Design the friction element in the pivot of a camera slider's folding leg. It lies between the flat end of an aluminium spacer, with a contact ring from 7.0 to 18.2 mm diameter, and the leg's aluminium hub, 23 mm across; an M6 stud passes through all three. Clamped with 1.2 kN, this face has to hold 1.5 N m, yet the leg must turn without scoring once the knob is loosened. There is 1 mm of room along the stud. Dust is normal, oil isn't, and 1,800 pieces a year are wanted.

Two anodised aluminium faces turning on each other under load would score, so the layer between them should be a different, hard material that runs dry. Phenolic laminate does this and doesn't creep away under the clamp: 1.2 kN on the 222 mm² contact ring is only 5.4 MPa.

The ring's effective friction radius is 6.7 mm. Holding 1.5 N m therefore needs a friction coefficient of 1.5 / (1,200 × 0.0067) = 0.19. That is near what a dry laminate gives, so the torque has to be tested on real faces.

I make it 0.8 mm thick, inside the 1 mm allowed, and 19 mm across to cover the whole contact ring. The 6.2 mm hole centres it on the stud. A flat ring can be laser cut from sheet with no tool, and its edges carry nothing.

The model, in CadQuery:

```python
"""Friction washer."""

import cadquery as cq

SPACER_D = 19
PIVOT_HOLE = 6.2
WASHER_T = 0.8

result = (
    cq.Workplane("XY")
    .circle(SPACER_D / 2)
    .circle(PIVOT_HOLE / 2)
    .extrude(WASHER_T)
)
```
